A mower's sheet-metal top plate, where the operator sets down the handset, is held at its rear corners by this part, which ties it to the vertical front wall of the electrical box. With the plate's underside as datum, the wall's top edge lies 9.5 mm lower, and an M8 bolt comes down through the plate 33 mm in front of the wall. The bolt has to be tightened from above only, as no spanner reaches beneath. A hand leaning on the corner puts 200 N on the bolt. Rain and vibration are constant, and the yearly number is 1,200.

Leaning on the corner bends the part where it leaves the wall: 200 N × 31 mm = 6.2 N m. A strip 24 mm wide in 4 mm S235 has 64 mm³ there, so it sees 97 MPa, well under yield. In 2 mm sheet the stress would be four times that.

It is a laser-cut strip with one fold. The upper leg runs 46 mm forward under the plate. The other hangs 30 mm down, which passes the 9.5 mm gap and leaves about 20 mm against the wall to weld.

Nobody can hold a nut underneath, so the bolt hole is 10.5 mm and takes the pilot of an M8 weld nut. The thread is masked when box and bracket are powder coated together.

CAD program (build123d, mm):

```python
"""Top plate bracket. Welded to the box, under the top plate, whose underside is z = 0"""

from math import atan2, cos, degrees, pi, radians, sin
from build123d import *

PLATE = 4
WELD_NUT_HOLE = 10.5
TOP_BOLTS = [(-136, 288), (-276, 243)]  # the top plate's front and rear bolts, as (x, y) on the mower; this part takes the rear one
BOX_X = (-464, -309)


def polar(r, angle, centre=(0, 0)):
    return centre[0] + r * cos(radians(angle)), centre[1] + r * sin(radians(angle))


def side(y):
    """The plane for a side view at y; it extrudes toward -y."""
    return Plane.XZ.offset(-y)


def outline(*corners):
    """A closed outline through (x, y), or (x, y, radius) for a round corner."""
    with BuildSketch() as sketch:
        Polygon(*[c[:2] for c in corners], align=None)
        for x, y, *radius in corners:
            if radius:
                fillet(sketch.vertices().sort_by_distance((x, y, 0))[0], radius[0])
    return sketch.sketch


def folded(points, t):
    """The section of folded sheet: one face runs through the points, and the metal lies to their left."""
    heads = [atan2(b[1] - a[1], b[0] - a[0]) for a, b in zip(points, points[1:])]
    near, far = [], []
    for (x, y), before, after in zip(points, heads[:1] + heads, heads + heads[-1:]):
        turn = (after - before + pi) % (2 * pi) - pi
        radii = [(), ()] if abs(turn) < 1e-9 else [(2 * t,), (t,)] if turn > 0 else [(t,), (2 * t,)]
        near.append((x, y, *radii[0]))
        far.append((*polar(t / cos(turn / 2), degrees(before + turn / 2) + 90, (x, y)), *radii[1]))
    return outline(*near, *far[::-1])


reach = TOP_BOLTS[1][0] - BOX_X[1]
with BuildPart() as bracket:
    extrude(side(0) * folded([(reach + 13, 0), (0, 0), (0, -30)], PLATE), 12, both=True)
    with Locations((reach, 0, 0)):
        Hole(WELD_NUT_HOLE / 2)

result = bracket.part
```
